This is the straight piece of a welding robot's forearm, between a cast elbow and a wrist that must come off for service.

Take the elbow's shoulder as z = 0. From it a spigot of 73.9 mm diameter reaches 26 mm into your part, for good. A 4 mm pin at 270°, z = 16, fixes its angle. The wrist's end face lies at z = 275. From there a plug of 73.96 mm diameter reaches back 25 mm. It has four M3 threads, 13 mm from that face, at 45° and every 90°, for flush screws put in from outside.

Both neighbours are 80 mm across and the outline should run through. Inside, a cable lies in a loose turn 54 mm wide. The elbow's drive can load the part with 150 N m in bending; the wrist can twist it with up to 28 N m. We build 200 arms a year.

Between two round neighbours of 80 mm the natural shape is a drawn 6061 tube, so only its ends need the lathe. It is 80 mm outside with a 72 mm bore, weighs about 0.7 kg and leaves the cable's turn free.

Each end is bored to a true seat of 74 mm, 27 mm deep. At the elbow this leaves 0.1 mm for adhesive; at the wrist it is a sliding fit of 0.04 mm. The wall there is 3 mm and is the weakest section: 150,000 / 13,470 = 11 MPa, so strength is no concern.

The pin's hole is reamed to 4.02 mm, close enough to hold the angle while the bond cures.

At the wrist end four holes of 3.4 mm are countersunk to 7 mm. The sink is 1.8 mm deep, which leaves 1.2 mm of straight wall under each head. The 28 N m twist puts only about 190 N on each screw.

CAD program (OpenSCAD, mm):

```openscad
// Forearm tube.

$fn = 96;

FOREARM = 395;  // J3 to J4
SMALL_NECK = 46;  // axis to neck face
LINK_WALL = 4;
FORE_TUBE_D = 80;
FORE_TUBE_BORE = 74;
FORE_SPIGOT = 26;
WRIST_SCREW_AT = 13;
WRIST_SCREW_SUNK = 0.15;
LOCK_PIN_D = 4;
FORE_PIN_AT = 16;
LOCK_ROOM = LOCK_PIN_D + 0.02;
ELBOW_REACH = 74;  // J3 to the tube
FORE_TUBE_L = FOREARM - ELBOW_REACH - SMALL_NECK;
QUARTERS = [45, 135, 225, 315];
M3_CLEARANCE = 3.4;
WRIST_SINK = 2.24 * 3 + 2 * WRIST_SCREW_SUNK;
SEAT_CHAMFER = 0.5;
RIM_CHAMFER = 0.3;
eps = 0.01;

// A place on a cylinder about z, looking outward.
module radial(angle, r, z) {
    rotate([0, 0, angle]) translate([r, 0, z]) rotate([0, 90, 0]) children();
}

module pin_hole(d) {
    translate([0, 0, -10]) cylinder(d = d, h = 11);
}

module countersunk_hole(d, sink_d, depth) {
    rotate_extrude()
        polygon([
            [0, -depth],
            [d / 2, -depth],
            [d / 2, -(sink_d - d) / 2],
            [sink_d / 2 + eps, eps],
            [0, eps]
        ]);
}

// Drawn tube with a bored seat at each end.
module link_tube(d, seat, seat_l, l) {
    r = d / 2;
    seat_r = seat / 2;
    bore_r = r - LINK_WALL;
    rotate_extrude($fn = 240)
        polygon([
            [seat_r, SEAT_CHAMFER],
            [seat_r + SEAT_CHAMFER, 0],
            [r - RIM_CHAMFER, 0],
            [r, RIM_CHAMFER],
            [r, l - RIM_CHAMFER],
            [r - RIM_CHAMFER, l],
            [seat_r + SEAT_CHAMFER, l],
            [seat_r, l - SEAT_CHAMFER],
            [seat_r, l - seat_l - 1],
            [bore_r, l - seat_l - 2],
            [bore_r, seat_l + 2],
            [seat_r, seat_l + 1]
        ]);
}

difference() {
    link_tube(FORE_TUBE_D, FORE_TUBE_BORE, FORE_SPIGOT, FORE_TUBE_L);
    radial(270, FORE_TUBE_D / 2, FORE_PIN_AT) pin_hole(LOCK_ROOM);
    for (a = QUARTERS)
        radial(a, FORE_TUBE_D / 2, FORE_TUBE_L - WRIST_SCREW_AT)
            countersunk_hole(M3_CLEARANCE, WRIST_SINK, LINK_WALL);
}
```
